Design the food tray for a delivery robot; it has four, so 6,000 a year. Each carries 10 kg of warm dishes, takes a 330 mm plate, and is loaded from both long sides. The robot drives on 5 degree slopes, and brakes at 1.4 m/s² with the slope's pull included.

Datum: middle of the tray, at rim height; x across, y along the robot.
- Uprights face each other at y = ±207. The robot's base is 478 wide; stay inside it.
- A 2 mm metal plate carries the tray. Its top is 12 below the rim, with holes for 2.9 mm screws at (±175, ±135). At each end a tab, 156 wide, rises to 27 up with its outside at y = ±205. Three M5 screws with 9.5 mm heads go outward through it at x = 0 and ±68, 17 up.
- A lamp strip, 170 x 8, shines out of each long side, 6 below the rim. Its 5 x 4 plug passes the front end at x = 85, 10 below.

Spills must stay on the tray.

The metal plate takes the 10 kg, so the moulding only has to spread it. Its floor is 3 mm thick, and 1.4 mm ribs stand on the plate below. They are about half the wall's thickness, to keep sink marks off the top. I choose PC-ABS because it stands warm dishes better than ABS.

Braking, with the slope included, asks for a friction of 1.4 / 9.81 = 0.14, so most dry dishes should stay put. The floor lies 3 mm below the rim, and with what stands on the rim the tray holds more than 1.5 l while it is level. Guards 8 mm high stand in the middle of the long sides, low enough to lift a plate over. Flanges 31 mm high close the ends and cover the tabs.

At the four corners, between guards and flanges, a lip stands 10 mm high on the rim, so 13 mm above the floor. The bare rim, just 3 mm above the floor, would keep only about 10 ml on a 5 degree slope; the rest would run over the corners. With the lip about 0.2 l, a glassful, stays on even under steady braking. The lip can't be much higher, because the screw holes in the flanges begin 11.75 mm above the rim.

The outline is 452 x 412 mm, which leaves 1 mm to each upright. About 411 x 378 mm of floor is clear between guards and flanges.

The side walls are open for lenses, and a rib behind each opening carries the lamp. The 10.5 mm holes for the M5 heads are drilled in a jig, which saves slides in the mould.

CAD program (build123d, mm):

```python
"""Tray."""

from functools import cache
from math import radians, sqrt, tan
from build123d import *

WALL = 3
DRAFT = 0.7
FAR = 700
TRAY = (226, 206, 82, 1900, 0)
TRAY_THICK, TRAY_DISH, RAMP_ROUND = 14, 3, 20
GUARD_HALF, GUARD_RAMP, GUARD_HIGH, GUARD_WIDE = 116, 20, 8, 19
LIP_HIGH, LIP_GAP = 10, (80, 90)  # the corners' lips keep a spill on a slope, and run out on the guards
FLANGE_HALF, FLANGE_RAMP, FLANGE_HIGH, FLANGE_THICK = 134, 50, 31, (17, 12)
TRAY_LENS_HALF, TRAY_LENS_SLANT, TRAY_LENS_TOP = 110, 8, 2
TRAY_SCREW_XS, TRAY_SCREW_Z = (-68, 0, 68), 17
SMALL_BOSS = 6
SMALL_PILOT = 2.3
TRAY_PLATE_THICK, TRAY_TAB, TRAY_RIBS = 2, (78, 27), ((-140, -47, 47, 140), (-70, 0, 70))
TRAY_BOSSES = [(i * 175, j * 135) for i in (-1, 1) for j in (-1, 1)]
TRAY_LEAD = (85, -10)
TRAY_LAMP = (170, 8, 0.4)
LAMP_RIB_X = 214.7
RIB_THICK = 1.4


def outline(shape, inset=0, z=0):
    """A plan of tangent arcs, moved in by inset."""
    half_x, half_y, r, side, end = shape
    s = Vector(half_x - side, 0)
    if end:
        e = Vector(0, half_y - end)
        d, u = (e - s).length, (e - s).normalized()
        along = ((side - r) ** 2 - (end - r) ** 2 + d * d) / (2 * d)
        c = s + u * along + Vector(-u.Y, u.X) * sqrt((side - r) ** 2 - along**2)
        up = (c - e).normalized()
    else:
        c, up = Vector(s.X + sqrt((side - r) ** 2 - (half_y - r) ** 2), half_y - r), Vector(0, 1)
    out = (c - s).normalized()
    p, m, q = (c + way * (r - inset) for way in (out, (out + up).normalized(), up))
    at = lambda v, i, j: Vector(i * v.X, j * v.Y, z)
    edges = []
    for k in (1, -1):
        across = (at(q, k, k), Vector(0, k * (half_y - inset), z), at(q, -k, k))
        edges += [
            Edge.make_three_point_arc(at(p, k, -k), Vector(k * (half_x - inset), 0, z), at(p, k, k)),
            Edge.make_three_point_arc(at(p, k, k), at(m, k, k), at(q, k, k)),
            Edge.make_three_point_arc(*across) if end else Edge.make_line(across[0], across[2]),
            Edge.make_three_point_arc(at(q, -k, k), at(m, -k, k), at(p, -k, k)),
        ]
    return Wire(edges)


def moved_in(points, by):
    """An open line of 2D points, moved to its left."""
    normals = [Vector(a[1] - b[1], b[0] - a[0]).normalized() for a, b in zip(points, points[1:])]
    pairs = zip(normals[:1] + normals, normals + normals[-1:])
    return [(p[0] + (v := (m + n) * (by / (1 + m.dot(n)))).X, p[1] + v.Y) for p, (m, n) in zip(points, pairs)]


def stack(shape, levels, inset=0):
    """A solid through the plan at each level."""
    line = moved_in(levels, inset)
    for end, near in ((0, 1), (-1, -2)):
        (z0, d0), (z1, d1) = line[end], line[near]
        line[end] = (levels[end][0], d0 + (d1 - d0) * (levels[end][0] - z0) / (z1 - z0))
    return Solid.make_loft([outline(shape, d, z) for z, d in line], ruled=True)


def block(x=(-FAR, FAR), y=(-FAR, FAR), z=(-FAR, 2 * FAR)):
    """A box between limits."""
    (x0, x1), (y0, y1), (z0, z1) = sorted(x), sorted(y), sorted(z)
    return Solid.make_box(x1 - x0, y1 - y0, z1 - z0, Plane((x0, y0, z0)))


def figure(points):
    """A face in XY through corners (x, y) or (x, y, radius)."""
    face = Face(Wire.make_polygon([p[:2] for p in points]))
    for p in points:
        if len(p) > 2 and p[2] > 0:
            face = face.fillet_2d(p[2], [face.vertices().sort_by_distance((*p[:2], 0))[0]])
    return face


def along_y(face, y0, y1):
    """A figure in (x, z), drawn from y0 to y1."""
    return Solid.extrude(Plane.XZ.offset(-y0) * face, (0, y1 - y0, 0))


def along_x(face, x0, x1):
    """A figure in (y, z), drawn from x0 to x1."""
    return Solid.extrude(Plane.YZ.offset(x0) * face, (x1 - x0, 0, 0))


def peg(at, way, d, length, draft=0):
    """A cylinder from at along way, which narrows by its draft."""
    plane = Plane(at, z_dir=way)
    return Solid.make_cone(d / 2, d / 2 - length * tan(radians(draft)), length, plane) if draft else Solid.make_cylinder(d / 2, length, plane)


def one(shape):
    """The largest solid of a shape."""
    return max(shape.solids(), key=lambda s: s.volume)


def common(shape, *others):
    for other in others:
        shape = Compound(shape.intersect(other).solids())
    return one(shape) if len(shape.solids()) == 1 else shape


def turned(shape):
    """The same shape at the other end of the robot."""
    return shape.rotate(Axis.Z, 180)


def tray_walls(inset):
    return stack(TRAY, ((-TRAY_THICK - 2, 0), (FLANGE_HIGH + 5, 1.6)), inset)


@cache
def tray_body(inset=0):
    """The dished tray with its two side guards, two end flanges and a lip round each corner."""
    low = -TRAY_THICK - 2
    (foot, head), dish = LIP_GAP, ((-TRAY_DISH - inset, 6.5 - inset), (-inset, 3.5 - inset), (LIP_HIGH + 0.5, 3.3 - inset))
    gap = along_x(figure([(-foot, GUARD_HIGH - 1), (foot, GUARD_HIGH - 1), (head, LIP_HIGH + 1), (-head, LIP_HIGH + 1)]), -300, 300)
    top = block(z=(low - 1, -TRAY_DISH - inset)) if inset > 1 else block(z=(low - 1, LIP_HIGH - inset)) - stack(TRAY, dish) - gap

    def ramp(half, run, high):
        a, b, c, d = moved_in([(half + run, -high - 2 * TRAY_DISH), (half - run, high), (run - half, high), (-half - run, -high - 2 * TRAY_DISH)], inset)
        return figure([a, (*b, RAMP_ROUND - inset), (*c, RAMP_ROUND - inset), d])

    guard = common(along_x(ramp(GUARD_HALF, GUARD_RAMP, GUARD_HIGH), -250, 250), block(z=(-10, 50))) - stack(TRAY,
        ((-11, GUARD_WIDE + 4), (GUARD_HIGH + 1, GUARD_WIDE - 2)), -inset)
    lean = moved_in([(TRAY[1] - FLANGE_THICK[0] - 1, -10), (TRAY[1] - FLANGE_THICK[1], FLANGE_HIGH + 1)], -inset)
    flange = common(along_y(ramp(FLANGE_HALF, FLANGE_RAMP, FLANGE_HIGH), 150, 250), along_x(figure([*lean, (240, FLANGE_HIGH + 1), (240, -10)]), -200, 200))
    return common(tray_walls(inset), one(top.fuse(*guard.solids(), flange, turned(flange))))


def tray_lens_figure(grow=0):
    x, low = TRAY_LENS_HALF + grow, -TRAY_THICK - 4 * (grow >= 0)
    slant = TRAY_LENS_SLANT * (-TRAY_THICK - low) / (TRAY_LENS_TOP + TRAY_THICK)
    return figure([(-x - slant, low), (x + slant, low), (x - TRAY_LENS_SLANT, TRAY_LENS_TOP + grow, 3), (TRAY_LENS_SLANT - x, TRAY_LENS_TOP + grow, 3)])


def tab_notch():
    """The opening in each end of a tray for its plate's tab and the plug, in (x, z)."""
    a, b, top = TRAY_LEAD[0] + 5, TRAY_TAB[0] + 1, TRAY_TAB[1] + 0.5
    right = [(a + 0.5, -20), (a, -TRAY_DISH - WALL), (b + 1, -TRAY_DISH - WALL), (b, top, 2)]
    return figure(right + [(-p[0], *p[1:]) for p in right[::-1]])


def rib_half(z):
    """Half the thickness of a tray's rib at this height."""
    return RIB_THICK / 2 + (z + TRAY_THICK - TRAY_PLATE_THICK) * tan(radians(DRAFT))


def rib(at, top):
    under = TRAY_PLATE_THICK - TRAY_THICK
    return figure([(at + k * rib_half(z), z) for k, z in ((-1, under), (1, under), (1, top), (-1, top))])


@cache
def tray_moulding():
    under, floor = -TRAY_THICK + TRAY_PLATE_THICK, -TRAY_DISH - WALL
    with BuildPart() as tray:
        add(tray_body() - tray_body(WALL))
        add(block(z=(-TRAY_THICK, FAR)), mode=Mode.INTERSECT)
        for k in (-1, 1):
            add(along_x(tray_lens_figure(), k * (TRAY[0] - 9), k * 250), mode=Mode.SUBTRACT)
            add(along_y(tab_notch(), k * (TRAY[1] - WALL - 2), k * 250), mode=Mode.SUBTRACT)
        add([along_y(rib(x, floor + 1), -160, 160) for x in TRAY_RIBS[0]] + [along_x(rib(y, floor + 1), -190, 190) for y in TRAY_RIBS[1]])
        add([along_y(rib(k * LAMP_RIB_X, GUARD_HIGH - WALL + 1), -TRAY_LAMP[0] / 2, TRAY_LAMP[0] / 2) for k in (-1, 1)])
        add([peg((*at, under), (0, 0, 1), SMALL_BOSS, floor - under + 1, -1) for at in TRAY_BOSSES])
        add([peg((*at, under), (0, 0, 1), SMALL_PILOT, floor - under + 0.5, 0.5) for at in TRAY_BOSSES], mode=Mode.SUBTRACT)
    return tray.part


def tray_holes():
    return [((x, k * (TRAY[1] - WALL - 3), TRAY_SCREW_Z), (0, -k, 0), 10.5, 14) for x in TRAY_SCREW_XS for k in (-1, 1)]


with BuildPart() as tray:
    add(tray_moulding())
    add([peg(*hole) for hole in tray_holes()], mode=Mode.SUBTRACT)

result = tray.part
```
